Grass and mud must be kept from below and behind off a mower's drive chain, and what gets in must drain out; 40 guards are needed a year. Heights count from the axle line and depths outward from a rail's face: the rail has a slot for M5 nuts 20 mm up; axles lie 143 mm either side of the middle in 40 mm round housings that stand 11 mm out, with ears from 3 mm up that run into the round by 6.5 mm fillets, and one axle can move 10 mm outward; the chain runs 19 mm out and sweeps a 32 mm radius round each axle. A cover closes the case 42 mm out, with M4 threads 32.5 mm out and 150 mm either side of the middle; a motor plate covers the rail from 79 mm outward on the fixed axle's side, from 8 mm up, and nothing may hang more than 80 mm below the axle line.

One sheet with one fold gives both floor and back: 2 mm 5052, which folds cleanly at a 2 mm inside radius, laser-cut and powder-coated.

The floor's top lies 44 mm below the axle line, 12 mm under the chain, so wet grass can lie there without being dragged round. Six slots of 40 x 8 mm let mud and water out. The guard is 384 mm long and reaches at least 10 mm past the chain at both ends, even when the sliding axle is fully out.

Away from the middle the back stops at the axle line, under the housings' ears and the motor plate. Round notches clear the housings' round by 1 to 1.5 mm, and their top corners clear the fillets under the ears by 0.6 mm; the one for the sliding axle is 10 mm wider. Only a tab 144 mm wide rises to the rail, where two screws 100 mm apart hold the guard. Two 4.5 mm holes in the floor take the cover's screws.

CAD program (FreeCAD, mm):

```python
"""Chain guard. Floor and back of the chain case; the floor lies on z = 0, 46 mm below the axle line, and the rail's face is y = 0, with outward toward -y.

SILL and GUARD_FLOOR count from the ground, 130 mm below the axle line; INNER_Y and GUARD_OUT count from the mower's middle."""

import math

import FreeCAD as App
import Part
from FreeCAD import Vector

CLEAR = {3: 3.4, 4: 4.5, 5: 5.5, 6: 6.6, 8: 9}  # clearance holes by thread
SHEET = 2
BEND_R = 2
PROFILE = 20
SILL = 140
INNER_Y = 50
HALF = PROFILE / 2
SILL_Z = SILL + HALF
RAIL_FACE = INNER_Y + HALF
PITCH = 9.525
AXLE_TEETH = 18
LONG_LINKS = 78
WHEELBASE = (LONG_LINKS - AXLE_TEETH) / 2 * PITCH
BLOCK_R = 20
TAKE_UP = 10
GUARD_ENDS, GUARD_TAB, GUARD_HOLES, GUARD_FLOOR, GUARD_OUT, GUARD_WEB = (-185, 199), 144, 100, 84, 102, 46
GUARD_NOTCH, GUARD_NOTCH_LOW, MUD_SLOT, MUD_SLOTS, MUD_PITCH, MUD_Y = 43, 25, (40, 8), 6, 60, 16
GUARD_L, GUARD_MIDDLE = GUARD_ENDS[1] - GUARD_ENDS[0], sum(GUARD_ENDS) / 2
LIP_HOLE = 9.5
FLOOR_SCREWS = (-150, 150)
DRIVEN_X = -WHEELBASE / 2


def sheet_section(width, height, x):
    """Section of the bent sheet, square to the x axis."""
    r = BEND_R + SHEET
    mid = math.sqrt(0.5)

    def bend(radius):
        return [Vector(x, -r + radius * c, r - radius * s) for c, s in ((0, 1), (mid, mid), (1, 0))]

    outer, inner = bend(r), bend(BEND_R)
    low_out, low_in = Vector(x, -width, 0), Vector(x, -width, SHEET)
    top_out, top_in = Vector(x, 0, height), Vector(x, -SHEET, height)
    curves = [
        Part.LineSegment(low_out, outer[0]),
        Part.Arc(*outer),
        Part.LineSegment(outer[2], top_out),
        Part.LineSegment(top_out, top_in),
        Part.LineSegment(top_in, inner[2]),
        Part.Arc(inner[2], inner[1], inner[0]),
        Part.LineSegment(inner[0], low_in),
        Part.LineSegment(low_in, low_out),
    ]
    return Part.Face(Part.Wire([c.toShape() for c in curves]))


def back_window(x, z, length, r):
    """Block with rounded corners through the back, centred on x and standing on z."""
    box = Part.makeBox(length, 3 * SHEET, GUARD_WEB, Vector(x - length / 2, -2 * SHEET, z))
    corners = [e for e in box.Edges if e.BoundBox.YLength > SHEET]
    return box.makeFillet(r, corners)


def guard_cuts():
    """What the guard's back gives up for the bearing blocks and the motor plate."""
    cuts = [back_window(s * (GUARD_TAB + GUARD_L) / 2, GUARD_WEB, GUARD_L, 4) for s in (-1, 1)]
    for x, travel in ((DRIVEN_X, 0), (-DRIVEN_X, TAKE_UP)):
        cuts.append(back_window(x + travel / 2, GUARD_NOTCH_LOW, GUARD_NOTCH + travel, BLOCK_R + 1))
    for s in (-1, 1):
        base = Vector(s * GUARD_HOLES / 2, -2 * SHEET, SILL_Z - GUARD_FLOOR)
        cuts.append(Part.makeCylinder(CLEAR[5] / 2, 3 * SHEET, base, Vector(0, 1, 0)))
    return cuts


def mud_slot(x, y):
    length, width = MUD_SLOT
    r = width / 2
    a = length / 2 - r
    z = -SHEET
    curves = [
        Part.LineSegment(Vector(x - a, y - r, z), Vector(x + a, y - r, z)),
        Part.Arc(Vector(x + a, y - r, z), Vector(x + a + r, y, z), Vector(x + a, y + r, z)),
        Part.LineSegment(Vector(x + a, y + r, z), Vector(x - a, y + r, z)),
        Part.Arc(Vector(x - a, y + r, z), Vector(x - a - r, y, z), Vector(x - a, y - r, z)),
    ]
    return Part.Face(Part.Wire([c.toShape() for c in curves])).extrude(Vector(0, 0, 3 * SHEET))


def floor_cuts():
    """Slots that let mud and water out under the long chain, and the holes for the cover's screws."""
    cuts = [mud_slot(GUARD_MIDDLE + (i - (MUD_SLOTS - 1) / 2) * MUD_PITCH, -MUD_Y) for i in range(MUD_SLOTS)]
    for x in FLOOR_SCREWS:
        cuts.append(Part.makeCylinder(CLEAR[4] / 2, 3 * SHEET, Vector(x, RAIL_FACE - GUARD_OUT + LIP_HOLE, -SHEET)))
    return cuts


width, height = GUARD_OUT - RAIL_FACE, SILL + PROFILE - GUARD_FLOOR
guard = sheet_section(width, height, GUARD_ENDS[0]).extrude(Vector(GUARD_L, 0, 0))
for tool in guard_cuts() + floor_cuts():
    guard = guard.cut(tool)

result = guard.removeSplitter()
Part.show(result)
```
